A small terminal box sits on the torch-swinging unit of a welding carriage, and it needs a lid that also holds the cable. The box measures 23 × 40 mm outside with corners of 3 mm radius, and its cavity is 18 × 26 mm. From the middle, with y along the longer side, its M3 threads lie at (±8, ±16.5). A cable gland with an M12 × 1.5 thread, 8 mm long, and a hexagon 15 mm across flats stands at (0, 6). The motor's lead leaves through a rubber grommet for a 6 mm hole at (0, -8). The cable may be tugged with 30 N as the machine moves. Spatter falls on the lid, and 300 are needed a year.

Under the lid, the cavity's wall is 7 mm from the gland's middle, too close for a nut of 15 mm across flats, so the lid itself carries the thread. That sets the thickness: 4 mm gives between two and three turns of M12 × 1.5, plenty for a tug of 30 N. The rest of the gland's thread reaches into the cavity.

The outline follows the box, 23 × 40 mm with 3 mm corners. Beside the gland's thread 5.5 mm of metal remains, and 5 mm between it and the grommet's hole. Four 3.4 mm holes take M3 screws, whose heads clear the gland's hexagon by almost 2 mm.

The blank and the grommet's hole are cut by laser from aluminium 6061-T6. The thread and the screw holes follow in a drilling jig. Black anodising finishes it, and metal doesn't mind the spatter.

CAD program (build123d, mm):

```python
"""Terminal lid. Its middle, from which the brief measures, lies at (14.5, -3) here; its underside is on z = 0."""

from collections import namedtuple
from math import radians, tan
from build123d import *

Z = Vector(0, 0, 1)
EDGE = 0.4  # lead-in on reamed and bored holes
WEAVER_RIGHT = 26
WEAVER_HALF = 23
TERMINAL_LEFT = 3
TERMINAL_BACK = 17
LID_T = 4
LID_SCREWS = [(x, y) for x in (6.5, 22.5) for y in (-19.5, 13.5)]
GLAND_AT = (14.5, 3)
LEAD_HOLE = (14.5, -11)
PITCH = {3: 0.5, 4: 0.7, 5: 0.8, 6: 1, 8: 1.25, 10: 1.5, 12: 1.5, 16: 1, 18: 1.5}
CLEARANCE = {3: 3.4, 4: 4.5, 5: 5.5, 6: 6.6, 8: 9, 10: 11}
HEAD_ROOM = {3: 6, 4: 8, 5: 9.5}
DRILL_POINT = 140
Cut = namedtuple("Cut", "kind d depth")
Boring = namedtuple("Boring", "at along cuts through point")


def hole(at, along, *cuts, through=False, point=DRILL_POINT):
    return Boring(Vector(at), along, [Cut(*cut) for cut in cuts], through, point)


def tapped(m, at, along, length, through=False):
    """A thread for a screw that goes in by length, or through a wall that thick."""
    more = 0 if through else 1.6 * PITCH[m]
    return hole(at, along, ("drill", m - PITCH[m], length + 2 * more), ("tap", m, length + more), through=through)


def clear(m, at, along, wall, sunk=0, countersunk=False):
    head = [("flat", HEAD_ROOM[m], sunk)] if sunk else [("sink", 2.24 * m, 1.12 * m)] if countersunk else []
    return hole(at, along, ("drill", CLEARANCE[m], wall), *head, through=True)


def hole_tools(boring):
    """The room that each tool leaves in a hole."""
    plane = Plane(boring.at, z_dir=boring.along)
    widest = max(boring.cuts, key=lambda cut: cut.d * (cut.kind != "groove"))
    for kind, d, depth in boring.cuts:
        if kind == "sink":
            yield Solid.make_cone(d / 2, 0.5, d / 2 - 0.5, plane)
        elif kind == "groove":
            yield Solid.make_cylinder(d / 2, clip_width(d) + 0.1, plane.offset(depth - clip_width(d) - 0.1))
        else:
            yield Solid.make_cylinder(d / 2, depth, plane)
        if kind == "drill" and not boring.through:
            yield Solid.make_cone(d / 2, 0, d / 2 / tan(radians(boring.point / 2)), plane.offset(depth))
    if widest.kind in ("ream", "bore") and widest.d >= 6:
        yield Solid.make_cone(widest.d / 2 + EDGE, widest.d / 2, EDGE, plane)


def drill(borings):
    for boring in borings:
        first, *rest = hole_tools(boring)
        add(first.fuse(*rest) if rest else first, mode=Mode.SUBTRACT)


def clip_width(d):
    return 1.2 if d > 23.5 else 1


LID_HOLES = [tapped(12, (*GLAND_AT, LID_T), -Z, LID_T, through=True), *[clear(3, (x, y, LID_T), -Z, LID_T) for x, y in LID_SCREWS]]


def pad(u, v, r=0, mode=Mode.ADD):
    """A rectangle between the limits u and v, in the sketch at hand."""
    with Locations((sum(u) / 2, sum(v) / 2)):
        RectangleRounded(u[1] - u[0], v[1] - v[0], r, mode=mode) if r else Rectangle(u[1] - u[0], v[1] - v[0], mode=mode)


with BuildPart() as lid:
    with BuildSketch():
        pad((TERMINAL_LEFT, WEAVER_RIGHT), (-WEAVER_HALF, TERMINAL_BACK), 3)
        with Locations(LEAD_HOLE):
            Circle(3, mode=Mode.SUBTRACT)
    extrude(amount=LID_T)
    drill(LID_HOLES)

result = lid.part
```
